- Last gear of a small greased gearbox; it turns the output shaft.
- Driven by a bronze pinion: 12 teeth, module 0.5, 20°, profile shift +0.3, with its axis 12 mm away.
- Shaft: stainless, with a 5.04 mm seat that ends at a 5.97 mm shoulder (z = 0, the gear's front). The gear comes on from the rear and must never slip.
- Another gear crosses behind it, with its face 4.75 mm behind z = 0. The pinion's teeth cover that whole depth.
- The housing leaves a 19.5 mm circle round the shaft.
- 0.43 N m at a stall, both ways; 330 rpm at most.
- Needed: 4,000 a year.

Centres of 12 mm at module 0.5 make 48 teeth in all, so this gear has 36 and the stage is 3:1. A profile shift of -0.3 matches the pinion's +0.3 and keeps the centres exact. The tip circle is then 18.7 mm, inside the 19.5 mm allowed.

The stall torque puts 0.43 / 0.009 = 48 N on the teeth. The width is 4 mm, as much as fits while keeping 0.75 mm from the gear behind. Steel C45 is ample at that force and pairs well with a bronze pinion.

The gear is a plain disc, turned and hobbed, with no hub, key or screw. Its 5 mm bore presses on the 5.04 mm seat up to the shoulder, and a 0.3 mm lead-in at both ends starts it straight from either side.

The model, in FreeCAD:

```python
"""Output gear. Here its rear face lies on z = 0 and its front, which meets the shaft's shoulder, on z = 4; it is the same both ways round."""

import math
import FreeCAD as App
import Part
from FreeCAD import Vector

MODULE, PRESSURE_ANGLE, SHIFT, BACKLASH = 0.5, 20, 0.3, 0.02  # each gear's teeth are thinned by 0.02; with the bearings' play, the whole gearbox has 1.2 degrees at the output shaft
OUTPUT_TEETH = 36
OUTPUT_GEAR_T = 4
OUTPUT_GEAR_BORE = 5
LEAD_IN = 0.3


def polar(r, angle):
    return Vector(r * math.cos(math.radians(angle)), r * math.sin(math.radians(angle)), 0)


def bore(d, length, chamfer):
    """A hole from z = 0 up, with a lead-in at both ends."""
    r = d / 2
    return Part.makeCylinder(r, length).multiFuse([
        Part.makeCone(r + chamfer, r, chamfer),
        Part.makeCone(r, r + chamfer, chamfer, Vector(0, 0, length - chamfer)),
    ]).removeSplitter()


def tip_diameter(teeth, shift):
    return MODULE * (teeth + 2 + 2 * shift)


def gear_outline(teeth, shift):
    """Involute spur teeth, one of them on +x."""
    alpha = math.radians(PRESSURE_ANGLE)
    pitch_r, tip = MODULE * teeth / 2, tip_diameter(teeth, shift) / 2
    base, root = pitch_r * math.cos(alpha), tip - 2.25 * MODULE
    thickness = MODULE * (math.pi / 2 + 2 * shift * math.tan(alpha)) - BACKLASH

    def half(r):
        roll = math.acos(min(base / r, 1))
        return math.degrees(thickness / (2 * pitch_r) + math.tan(alpha) - alpha - math.tan(roll) + roll)

    low = max(base, root + 0.5 * MODULE)
    flank, foot = [low, (low + tip) / 2, tip], half(low) + math.degrees(0.3 * MODULE / root)

    # the straight foot of a tooth starts 0.05 below the root circle; find where it comes out
    start = polar(root - 0.05, foot)
    run = polar(low, half(low)) - start
    a, b, c = run.dot(run), start.dot(run), start.dot(start) - root ** 2
    out = start + run * ((-b + math.sqrt(b * b - a * c)) / a)
    foot = math.degrees(math.atan2(out.y, out.x))

    step = 360 / teeth
    curves = []
    for i in range(teeth):
        mid = i * step
        curves += [
            Part.LineSegment(polar(root, mid - foot), polar(low, mid - half(low))),
            Part.Arc(*[polar(r, mid - half(r)) for r in flank]),
            Part.Arc(polar(tip, mid - half(tip)), polar(tip, mid), polar(tip, mid + half(tip))),
            Part.Arc(*[polar(r, mid + half(r)) for r in reversed(flank)]),
            Part.LineSegment(polar(low, mid + half(low)), polar(root, mid + foot)),
            Part.Arc(polar(root, mid + foot), polar(root, mid + step / 2), polar(root, mid + step - foot)),
        ]
    return Part.Face(Part.Wire([curve.toShape() for curve in curves]))


teeth = OUTPUT_TEETH
shift = -SHIFT
width = OUTPUT_GEAR_T
hole = OUTPUT_GEAR_BORE
lead_in = LEAD_IN

gear = gear_outline(teeth, shift).extrude(Vector(0, 0, width))
gear = gear.cut(bore(hole, width, lead_in))

result = gear
Part.show(result)
```
